- Function: two of these, face to face, hold a drone's arm tube to the central plate. One design must serve both arms, above and below the plate.
- Datum: the tube's axis.
- Tube: 30 mm outside, drawn, straying by 0.1 mm.
- Upper arm: the plate's face is 17.5 mm from the axis. Lower arm: it is 27.5 mm away, and 8 mm round spacers reach from the plate to 12.5 mm from the axis.
- Plate holes: 4.5 mm, 19.5 mm to each side of the axis.
- Load: 431 N on a pair, square to the tube and away from the plate, with one rotor at full thrust and the opposite one idle.
- Room at the lower arm: 24 mm along the tube, 58 mm across, 18.5 mm from the axis.
- 8 per drone, 1,600 a year.

One half-block, 50 x 12 mm and 17.5 mm high, serves all eight places. It is milled from 6061-T6 bar, with a saddle 30.16 mm wide. The halves meet on the tube's axis. A tube that strays by 0.1 mm has 0.06 to 0.26 mm of play between them, and is bedded in a gap-filling retaining compound, which also keeps it from sliding and turning.

Two 4.5 mm holes match the plate. Each has an 8.5 mm counterbore, 5 mm deep. It sinks an M4 cap head, which matters where only 1 mm is free beyond the block, and at the lower arm the same counterbore seats the 8 mm spacer.

The thin spot is the 2.42 mm over the tube. Taken as a bare beam, with the load spread across the saddle, half of 431 N acts there on a 12 mm lever: 216 x 12 = 2,590 N mm on a section modulus of 11.7 mm³, or 221 MPa. 6061-T6 yields above 240 MPa, and the tube inside the saddle lowers the real figure.

That sum leaves out the tightening, because the halves meet and the bolts' own pull passes straight through them. Halves that stopped 0.2 mm short of the axis, to grip the tube in a saddle of 15 mm radius, would let that pull bend the same spot. Even with 2.5 mm over the tube, 250 N a bolt would reach 240 MPa on the bare beam, while an M4 tightened to only 1 N m pulls some 1,250 N, five times as much. How much of that the tube would take off is not known.

CAD program (CadQuery, mm):

```python
"""Hub clamp."""

import cadquery as cq

CLAMP_H = 17.5
CLEAR = {3: 3.4, 4: 4.5, 5: 5.5}  # clearance holes, ISO 273
TUBE_D = 30
CLAMP_W = 50
CLAMP_T = 12
TUBE_FIT = 0.16  # drawn tube strays by 0.1, and is bedded in retaining compound
CLAMP_BOLT = 19.5
CLAMP_HEAD_BORE = 8.5
CLAMP_HEAD_DEPTH = 5

tube = cq.Workplane("XY").circle((TUBE_D + TUBE_FIT) / 2).extrude(CLAMP_T)

clamp = (
    cq.Workplane("XY")
    .box(CLAMP_W, CLAMP_H, CLAMP_T, centered=(True, False, False))  # the halves meet on the tube's axis
    .cut(tube)
    .copyWorkplane(cq.Workplane("ZX", origin=(0, CLAMP_H, CLAMP_T / 2)))
    .pushPoints([(0, s * CLAMP_BOLT) for s in (1, -1)])
    .cboreHole(CLEAR[4], CLAMP_HEAD_BORE, CLAMP_HEAD_DEPTH)
)

result = clamp
```
